This cell holds the three lenses of a microscope's strongest objective and slides back when a slide touches it. Heights are from the objective's mounting shoulder, minus toward the specimen.
- Front lens: half ball, radius 2 mm, 3.95 mm across, flat face outward at -35.1.
- Doublets: 5.57 mm across, flat face at -31.1; 6.97 mm across, flat face at -27.4. Both are 3.4 mm thick, flat face toward the specimen.
- All three must share one axis without adjustment.
- Outer barrel: 10 mm bore from -24 to -20, then 14 mm with a ledge at -20 where the cell rests.
- Spring: 11 mm inside, 12.6 outside, bearing at -17.
- Retainer: lower face +1.5, 10 mm hole; it must stop the cell after 2 mm.
- The specimen's surface lies at -36.
- Black inside. 20,000 a year.

Centring decides everything here, so the lens seats are bored in one run from the rear: 8, 7, 5.6, 4.6 and 3.2 mm. I turn the cell in brass C360, which takes such small bores cleanly. Black paint would add about 0.02 mm to each wall, too much for clearances of 0.03 mm at the doublets and 0.05 mm in the barrel, so the cell must be blackened chemically, in a layer of about 0.001 mm.

The doublets drop in from behind onto ledges at -31.1 and -27.4, with 0.03 mm of clearance, and are glued. The half ball goes in from the nose, dome first. Its dome rests on the edge of the 3.2 mm bore at -33.9, which centres it on the doublets' axis but lets it tilt. So a flat punch, square to the 9.95 mm body, presses its face level, and glue holds it there. The 4 mm recess leaves only 0.025 mm around the lens, so it must run true to the 3.2 mm bore within 0.02 mm.

Outside, the body is 9.95 mm to slide in the barrel. A 13.8 mm flange, 3 mm thick, rests on the ledge and takes the spring. Above it a 10.5 mm neck fits inside the spring and ends at -0.5, so it meets the retainer after exactly 2 mm. The nose tapers to 5.5 mm, which keeps only a small face near the specimen.

The model, in FreeCAD:

```python
"""Cell 40x."""

import FreeCAD as App
import Part
from FreeCAD import Vector

TIP_40X = -35.1
SEATS_40X = (-31.1, -27.4)
CELL_40X = ([(5.5, TIP_40X), (9.95, -30), (9.95, -20), (13.8, -20), (13.8, -17), (10.5, -17), (10.5, -0.5)],
            [(4, TIP_40X), (4, -33.9), (3.2, -33.9), (3.2, -33.2), (4.6, -33.2), (4.6, SEATS_40X[0]), (5.6, SEATS_40X[0]), (5.6, SEATS_40X[1]), (7, SEATS_40X[1]),
             (7, -24), (8, -24), (8, -0.5)])  # the front lens centres itself, dome first, on the edge of the 3.2 bore


def turned(outside, inside):
    """A solid of revolution about z from (diameter, z) pairs."""
    profile = [Vector(d / 2, 0, z) for d, z in [*outside, *inside[::-1]]]
    face = Part.Face(Part.makePolygon([*profile, profile[0]]))
    return face.revolve(Vector(0, 0, 0), Vector(0, 0, 1), 360)


result = turned(*CELL_40X)
Part.show(result)
```
